Each press on a toy robot's head must turn its eyes exactly half over. This wheel takes the push and passes it to the eyes. Origin: middle of its axis; x along the axis, in mm.

- It turns in cradles 1.4 thick, centred on x ±6.2, with slots 3.25 wide.
- A springy pawl, 3 wide at x −2.9, moves straight down 6.5 on the rear side. The front edge of its barb runs 2.4 behind the axis, from 4.1 above it to 2.4 below. It then springs back up past the wheel.
- A leaf spring at x −0.3 to 1.9 has its free face 3.3 behind the axis. It must be bent by 0.7 at rest and hold the wheel at every stop.
- The eyes' pinion has 12 teeth of module 0.7, is 2.8 wide at x 3.7, and lies 12.7 below the axis. At every stop one of its teeth points straight up.
- Hand driven, under 0.01 N m. Make 100,000 a year.

The pinion must make half a turn per press. At 12.7 mm between centres, a 24-tooth gear of module 0.7 fits with 0.1 mm to spare and doubles the motion, so the wheel itself needs a quarter turn. That sets four ratchet teeth and a four-sided cam.

I mould all three in one piece of nylon, so their angles cannot drift. The layers lie side by side: ratchet, cam, gear.

The ratchet's teeth reach 4.85 mm and rest at 45 degrees. The barb starts just above a tooth and ends 2.4 mm below and behind the axis, again at 45 degrees, so one stroke gives the full quarter turn.

The cam is 8 mm square. Its flat lies 4 mm from the axis and bends the leaf by the 0.7 mm asked for. Corners of 1.4 mm radius let the leaf ride over.

The pivots are 3 mm across. On the gear's side a ring 4 mm deep is cored round the pivot, so the middle does not sink.

The model, in FreeCAD:

```python
"""Index wheel."""

import math
import FreeCAD as App
import Part
from FreeCAD import Vector

PIVOT_R = 1.5
MODULE = 0.7
INDEX_TEETH = 24
BACKLASH = 0.12
GEAR_X, GEAR_W = 3.7, 2.8
INDEX_X = 6.1
INDEX_T = 1.6
RATCHET_X, RATCHET_W, RATCHET_R, RATCHET_ROOT = -2.9, 4.4, 4.85, 2.1
CAM_X = 0.8
CAM_W = 3
CAM = 8

Z = Vector(0, 0, 1)


def gear_outline(teeth):
    """Involute teeth of 20 degrees, the first on the x axis."""
    pitch, pressure = MODULE * teeth / 2, math.radians(20)
    base, root, tip = pitch * math.cos(pressure), pitch - 1.25 * MODULE, pitch + MODULE

    def flank(radius, side, turn):
        roll = math.acos(min(base / radius, 1))
        half = (math.pi * MODULE - BACKLASH) / (4 * pitch) + math.tan(pressure) - pressure - math.tan(roll) + roll
        angle = math.radians(turn) + side * half
        return Vector(radius * math.cos(angle), radius * math.sin(angle), 0)

    def spline(points):
        curve = Part.BSplineCurve()
        curve.interpolate(points)
        return curve.toShape()

    edges = []
    for turn in (360 * k / teeth for k in range(teeth)):
        rise, fall = ([flank(r, side, turn) for r in (root, base, pitch, (pitch + tip) / 2, tip)] for side in (-1, 1))
        edges += [
            Part.makeLine(rise[0], rise[1]),
            spline(rise[1:]),
            Part.makeLine(rise[-1], fall[-1]),
            spline(fall[:0:-1]),
            Part.makeLine(fall[1], fall[0]),
            Part.makeLine(fall[0], flank(root, -1, turn + 360 / teeth)),
        ]
    return Part.Face(Part.Wire(edges))


def make_index_wheel():
    """A four-tooth ratchet, a square cam for the leaf and a gear, along z on two pivots.
    The brief's x is z here; x points to the rear and y up."""
    points = []
    for k in range(4):
        turn = App.Rotation(Z, 45 + 90 * k)
        for x, y in ((0, -RATCHET_ROOT), (RATCHET_R - 0.15, -0.55), (RATCHET_R, 0)):
            points.append(turn.multVec(Vector(x, y, 0)) + Vector(0, 0, RATCHET_X - RATCHET_W / 2))
    ratchet = Part.Face(Part.makePolygon(points + points[:1])).extrude(Vector(0, 0, RATCHET_W))

    cam = Part.makeBox(CAM, CAM, CAM_W, Vector(-CAM / 2, -CAM / 2, CAM_X - CAM_W / 2))
    cam = cam.makeFillet(1.4, [e for e in cam.Edges if e.BoundBox.ZLength > CAM_W / 2])

    outline = gear_outline(INDEX_TEETH)
    outline.rotate(Vector(0, 0, 0), Z, 180 / INDEX_TEETH)
    outline.translate(Vector(0, 0, GEAR_X))
    gear = [outline.extrude(Vector(0, 0, side * GEAR_W / 2)) for side in (-1, 1)]

    wheel = ratchet.multiFuse([cam] + gear)

    recess_r = PIVOT_R + 1.4
    recess = Part.makeCone(recess_r - 4 * math.tan(math.radians(1)), recess_r, 4, Vector(0, 0, GEAR_X + GEAR_W / 2 - 4))
    wheel = wheel.cut(recess)

    length = 2 * INDEX_X + INDEX_T + 0.6
    pivot = Part.makeCylinder(PIVOT_R, length, Vector(0, 0, -length / 2))
    pivot = pivot.makeChamfer(0.3, [e for e in pivot.Edges if isinstance(e.Curve, Part.Circle)])
    return wheel.fuse(pivot).removeSplitter()


result = make_index_wheel()
Part.show(result)
```
